This lid closes a potted receiver box for a boat, 30,000 a year, and has to keep the circuit board from floating up while the resin sets. Taking the seam as zero height and the board's middle as x zero, in mm: the tub is 38.7 x 18.8 outside, from x -20.7 to 18.0, with 1.1 walls that draw in by 2° below the seam; the 31.2 x 15.0 board has its top at -0.1 and parts up to 1.2, and rests on ledges under its long edges at x -12.5 and 9.0. Seven leads pass out at the -x end between y -6.0 and 2.2, up to height 1.0, and the bay's roof is 4.7 above the seam. The joint is bonded and must hold liquid resin.

For a bonded joint I want faces that find each other without a jig. A lip 0.6 mm thick and 0.6 mm long drops inside the tub's wall with 0.1 mm for the adhesive, and a 0.15 mm chamfer leads it in. It also gives the resin a longer way out than a plain butt joint would.

The material is ABS, moulded, as it bonds readily. Four ribs come down from the roof directly over the board's ledges and stop 0.1 mm above the board. It is held there without being bent, and the resin takes over once it has cured.

The roof stands 3.3 mm above the seam with its inside at 2.2 mm, so 1.0 mm of resin covers the tallest part. Over the leads the lid steps down to 2.1 mm, and an opening 12.6 mm wide and 1.1 mm high completes the wire exit. The outside stands 0.4 mm in from the tub's edge.

CAD program (build123d, mm):

```python
"""Box lid, as it stands on the tub: z counts from the tub's underside, so the seam, the brief's zero height, is at z = 6.3."""

import math
from build123d import *

WALL = 1.0
DRAFT = 0.6  # degrees
GAP = 0.1  # takes up the scatter of a moulding or board
LEAD_IN = 0.15  # chamfer of the lip
INSIDE_R = 0.3  # of the mouldings' inside corners
BOARD_T = 0.8
ROUTER_R = 0.5
BOX_L, BOX_W, BOX_H, BOX_R, BOX_EDGE_R, BOX_DRAFT = 34.8, 18.8, 9.6, 1.9, 1.1, 2.0
NOSE_L, TAIL_L, NOSE_Z, NOSE_TOP, NOSE_EDGE_R = 3.3, 0.6, 3.2, 8.4, 0.7
NOSE_R, STEP_BLEND = 1.2, 0.3  # the nose's corners, and the root of the raised panel
BOX_SEAM = 6.3
LEDGE = 0.4
BOX_WALL, LAP_T, LAP_H = 1.1, 0.6, 0.6  # wall, and the lid's lip
LID_WALL = BOX_WALL + GAP + LAP_T  # from the tub's outside to the lid's inside
NOSE_X = -BOX_L / 2 - NOSE_L
EXIT_W, EXIT_FLOOR, EXIT_TOP = 12.6, NOSE_Z + WALL, NOSE_TOP - WALL
MAIN_BOARD_Z = 5.4
BOX_RIB_X, BOX_RIB_W, BOX_RIB_Y = (-12.5, 9.0), 1.2, 6.8
LEDGES = [(x, side) for x in BOX_RIB_X for side in (-1, 1)]
SEAL_DEPTH = 2.4  # the leads run straight so far into the box


def level(z, down=False):
    """A sketch plane at that height, facing up or down."""
    return Plane((0, 0, z), x_dir=(1, 0, 0), z_dir=(0, 0, -1 if down else 1))


def box_outline(z, inset=0.0, ends=False, down=False):
    """The tub's outline at the seam, with or without its nose and tail, drawn in by so much a side."""
    with BuildSketch(level(z, down)) as sketch:
        with Locations(((TAIL_L - NOSE_L) / 2 * ends, 0)):
            Rectangle(BOX_L + (NOSE_L + TAIL_L) * ends - 2 * inset, BOX_W - 2 * inset)
        for end, radius in ((0, NOSE_R if ends else BOX_R), (-1, BOX_R)):
            fillet(sketch.vertices().group_by(Axis.X)[end], max(radius - inset, ROUTER_R))
    return sketch.sketch


def wire_exit():
    with BuildSketch(Plane.YZ.offset(NOSE_X)) as sketch:
        with Locations((0, (EXIT_FLOOR + EXIT_TOP) / 2)):
            Rectangle(EXIT_W, EXIT_TOP - EXIT_FLOOR)
    return sketch.sketch


def box_ribs(places, width, outer, z, down=False, inner=BOX_RIB_Y):
    """Ribs at (x, side) that reach from over the board's edge out to y = outer."""
    with BuildSketch(level(z, down)) as sketch:
        with Locations(*[(x, side * (inner + outer) / 2) for x, side in places]):
            Rectangle(width, outer - inner)
    return sketch.sketch


def box_tier(inset, ends, to, radius):
    """One tier of a shell or of its room: from the seam up or down to a height, where its edge is rounded."""
    down = to < BOX_SEAM
    with BuildPart() as tier:
        extrude(box_outline(BOX_SEAM, inset, ends, down), abs(to - BOX_SEAM), taper=BOX_DRAFT)
        if radius:
            fillet(tier.faces().sort_by(Axis.Z)[0 if down else -1].edges(), radius)
    return tier.part


def lid_room():
    """The inside of the lid and of its lip, with the ribs that keep the board down until the resin has set."""
    root = BOX_H - BOX_WALL + GAP
    with BuildPart() as room:
        extrude(box_outline(BOX_SEAM, LID_WALL, True, down=True), LAP_H)
        add(box_tier(LID_WALL, False, BOX_H - BOX_WALL, INSIDE_R))
        add(box_tier(LID_WALL, True, EXIT_TOP, 0))
        extrude(box_ribs(LEDGES, BOX_RIB_W, BOX_W / 2 - BOX_WALL - LAP_T / 2, root, down=True), root - MAIN_BOARD_Z - BOARD_T - GAP, taper=DRAFT, mode=Mode.SUBTRACT)
    return room.part


with BuildPart() as lid:
    add(box_tier(LEDGE, False, BOX_H, BOX_EDGE_R))
    add(box_tier(LEDGE, True, NOSE_TOP, NOSE_EDGE_R))
    # Blend at the foot of the raised panel
    with BuildSketch(Plane.XZ):
        with Locations((LEDGE - BOX_L / 2 + (NOSE_TOP - BOX_SEAM) * math.tan(math.radians(BOX_DRAFT)) + GAP, NOSE_TOP)):
            Rectangle(2 * STEP_BLEND, 2 * STEP_BLEND)
            with Locations((-STEP_BLEND, STEP_BLEND)):
                Circle(STEP_BLEND, mode=Mode.SUBTRACT)
    extrude(amount=BOX_W / 2 - BOX_R, both=True)
    # Lip, with a lead-in
    extrude(box_outline(BOX_SEAM, BOX_WALL + GAP, True, down=True), LAP_H, taper=BOX_DRAFT)
    chamfer(lid.faces().sort_by(Axis.Z)[0].edges(), LEAD_IN)
    add(lid_room(), mode=Mode.SUBTRACT)
    extrude(wire_exit(), SEAL_DEPTH, mode=Mode.SUBTRACT)

result = lid.part
```
